- Job: ties one end of a lockable gas spring to a Ø60 steel tube. The spring holds a tilting column at its set angle.
- Datum: the spring's eye axis, square to the tube's axis and 48 mm from it.
- Spring end: M8 bolt through a bush 21 mm long. The end is 20 mm wide, reaches 11 mm round the eye axis and must swing freely.
- In one of its two places, an M5 stop screw passes toward the tube's axis in the middle plane, 6 mm along the tube from the eye. The tube's 2 mm wall gives it too little thread. Its button head, 9.5 mm across and 2.75 mm high, lies on the lug and faces the spring end.
- Load: 1,800 N, push or pull, mainly along the tube.
- Dry indoor use.
- 6,000 a year, two per machine.

The eye needs support on both sides, so the lug is a U of 3 mm S235, laser cut and bent, with 21 mm between its ears to clamp the bush. Each ear takes 900 N on the M8 bolt: 900 / (8 × 3) = 38 MPa of bearing pressure.

The back lies against the tube, 18 mm from the eye, and is welded there. Its inner face is 15 mm from the eye, which leaves 4 mm round the swinging spring end. Over the stop screw's head this falls to 15 − 2.75 − 11 = 1.25 mm, which still clears, but a higher head, such as a cap screw's 5 mm, would foul the spring end. The load acts 18 mm off the tube and tries to peel the lug away, so the back is 42 mm long. Two weld runs of that length see about 60 N/mm. The ears taper from this root to an 11 mm radius at the eye.

The back carries the M5 thread and adds 3 mm to the tube's 2 mm. Both lugs have this hole, so one part serves both places.

The model, in build123d:

```python
"""Spring lug. z runs along the eye's bolt."""

from build123d import *

TUBE, PLATE = 60, 3  # frame tubes; brackets and lugs
STOP_AT = 196
LUG_REACH = 48
LUG_GAP = 21
LUG_EAR = 11
LUG_LENGTH = 42
UPPER_LUG = 190


def outline(corners, plane=Plane.XY):
    """A polygon; a third number rounds that corner."""
    area = sum(a[0] * b[1] - b[0] * a[1] for a, b in zip(corners, [*corners[1:], corners[0]]))
    with BuildSketch(plane) as shape:
        Polygon(*[c[:2] for c in (corners if area > 0 else corners[::-1])], align=None)
        for c in corners:
            if len(c) > 2 and c[2]:
                fillet(shape.vertices().sort_by_distance((*c[:2], 0))[0], c[2])
    return shape.sketch.face()


def bore(d, start, end):
    return Solid.make_cylinder(d / 2, (Vector(end) - Vector(start)).length, Plane(start, z_dir=Vector(end) - Vector(start)))


def lug_ear():
    """One ear of the lug, from the bend outward: x from the eye toward the tube."""
    root = LUG_REACH - TUBE / 2 - 2 * PLATE
    with BuildSketch() as ear:
        with BuildLine():
            rim = CenterArc((0, 0), LUG_EAR, 135, 90)
            Polyline(rim @ 1, (root - 3, -LUG_LENGTH / 2), (root, -LUG_LENGTH / 2), (root, LUG_LENGTH / 2), (root - 3, LUG_LENGTH / 2), rim @ 0)
        make_face()
        Circle(8.2 / 2, mode=Mode.SUBTRACT)
    return ear.sketch


def channel(gap, height, gauge, radius, plane):
    """Section of a U with its outside on y = 0 and its legs rising to height."""
    a, b = gap / 2, gap / 2 + gauge
    return outline([(-b, height), (-b, 0, radius + gauge), (b, 0, radius + gauge), (b, height), (a, height), (a, gauge, radius), (-a, gauge, radius), (-a, height)], plane)


back = LUG_REACH - TUBE / 2
with BuildPart() as lug:
    extrude(channel(LUG_GAP, 2 * PLATE + 1, PLATE, PLATE, Plane((back, 0, 0), x_dir=(0, 0, 1), z_dir=(0, -1, 0))), LUG_LENGTH / 2, both=True)
    for z in (LUG_GAP / 2, -LUG_GAP / 2 - PLATE):
        extrude(Pos(0, 0, z) * lug_ear(), PLATE, dir=(0, 0, 1))
    add(bore(5, (0, STOP_AT - UPPER_LUG, 0), (back, STOP_AT - UPPER_LUG, 0)), mode=Mode.SUBTRACT)  # M5 for the stop screw

result = lug.part
```
